- Lower half of a magnetic joint between stacked robot modules: it locates the upper module sideways. Datum: joint axis, at the deck's surface.
- Lies flush in the deck's opening, which is at least 313 across. The deck carries it only at the eight screws below, on seats 6 mm down, with room 14 wide at each.
- Cover plates with a 300 mm circular opening lie on top and clamp it with eight M4 screws at (±162, ±66) and (±66, ±162).
- The module above has eight cones at (±121, ±15) and (±15, ±121), 24 across at deck level and 1.8 long, each with a magnet 12 by 2, north up, whose face is 0.6 above the deck.
- Magnets must stay 3 mm apart.
- Battery packs leave through the middle and reach 100 from the axis.
- Deck and ring are separate prints and may shrink differently.
- Twelve a year.

The packs set the opening at 204, which gives them 2 mm of room. Outside, the ring is 312 across, so a 6 mm lip lies under the cover plates, and eight ears 13 wide reach out to the screws. That keeps the screws outside the 300 mm circle.

It is printed flat in PLA, 6 thick, dimples up. Each dimple tapers from 25 to 18 over 2.4 mm. That leaves the cones 0.5 a side at deck level, and the slope guides a module home when it is set down a little off. The magnet's pocket, 12.2 across, lies in the dimple's floor. Its magnet is then 2.4 below the deck, 3 from its partner, with 1.6 of plastic beneath. It is glued in north up, like its partner, so that the two attract.

In round holes the screws could bind, or push the ring off centre, if it shrank more than the deck. The screws therefore pass through radial slots, 6 by 4.8, which let the ring shrink and still keep it centred.

The model, in FreeCAD:

```python
"""Socket ring."""

from math import asin, degrees, hypot

import FreeCAD as App
import Part
from FreeCAD import Vector

RING_D, OPENING_D = 300, 204
RING_T, RING_LAP, EAR_W = 6, 6, 13  # the ring's lip and ears lie under the cover plates
EDGE_SCREW = (162, 66)
EDGE_SLOT = (6, 4.8)              # for these screws: length, and width to ISO 273 coarse
RING_MAGNET = (121, 15)
MAGNET_D, MAGNET_T = 12, 2
DIMPLE_D, DIMPLE_FLOOR_D, DIMPLE_DEPTH = 25, 18, 2.4


def fourfold(x, y):
    """A point and its mirror image in the diagonal, in all four quarters."""
    return [p for a, b in ((x, y), (y, x)) for p in ((a, b), (-b, a), (-a, -b), (b, -a))]


def slot(start, end, width):
    """A round-ended bar through the ring's thickness, between the centres of its ends."""
    along = (end - start).normalize() * (width / 2)
    side = Vector(-along.y, along.x, 0)
    wire = Part.Wire([
        Part.LineSegment(start - side, end - side).toShape(),
        Part.Arc(end - side, end + along, end + side).toShape(),
        Part.LineSegment(end + side, start + side).toShape(),
        Part.Arc(start + side, start - along, start - side).toShape(),
    ])
    return Part.Face(wire).extrude(Vector(0, 0, RING_T))


def radial_slots(points, size):
    """Slots that point at the origin: they keep two prints centred on each other when these shrink unequally, as far as the slots' length allows."""
    length, width = size
    slots = []
    for x, y in points:
        centre = Vector(x, y, -RING_T)
        reach = Vector(x, y, 0).normalize() * ((length - width) / 2)
        slots.append(slot(centre - reach, centre + reach, width))
    return slots


EDGE_SCREWS = fourfold(*EDGE_SCREW)
RING_MAGNETS = fourfold(*RING_MAGNET)


def outward(x, y):
    return (x / abs(x), 0) if abs(x) > abs(y) else (0, y / abs(y))


def ring_outline():
    radius = RING_D / 2 + RING_LAP
    outline = Part.makeCylinder(radius, RING_T, Vector(0, 0, -RING_T))
    # the cylinder's seam goes inside an ear, so that it leaves no edge on the rim
    outline.rotate(Vector(0, 0, 0), Vector(0, 0, 1), degrees(asin(EDGE_SCREW[1] / radius)))
    ears = []
    for x, y in EDGE_SCREWS:
        dx, dy = outward(x, y)
        ears.append(slot(Vector(x - 30 * dx, y - 30 * dy, -RING_T), Vector(x, y, -RING_T), EAR_W))
    outline = outline.multiFuse(ears).removeSplitter()
    corners = [e for e in outline.Edges
               if abs(e.CenterOfMass.z + RING_T / 2) < 0.01
               and abs(hypot(e.CenterOfMass.x, e.CenterOfMass.y) - radius) < 0.01]
    return outline.makeFillet(2, corners)


ring = ring_outline()
ring = ring.cut(Part.makeCylinder(OPENING_D / 2, RING_T, Vector(0, 0, -RING_T)))
ring = ring.cut(radial_slots(EDGE_SCREWS, EDGE_SLOT))
ring = ring.makeChamfer(1, [e for e in ring.Edges
                            if isinstance(e.Curve, Part.Circle)
                            and abs(e.Curve.Radius - OPENING_D / 2) < 0.1
                            and abs(e.CenterOfMass.z) < 0.01])

for x, y in RING_MAGNETS:
    ring = ring.cut(Part.makeCone(DIMPLE_FLOOR_D / 2, DIMPLE_D / 2, DIMPLE_DEPTH, Vector(x, y, -DIMPLE_DEPTH)))
    depth = DIMPLE_DEPTH + MAGNET_T
    ring = ring.cut(Part.makeCylinder(MAGNET_D / 2 + 0.1, depth, Vector(x, y, -depth)))

result = ring
Part.show(result)
```
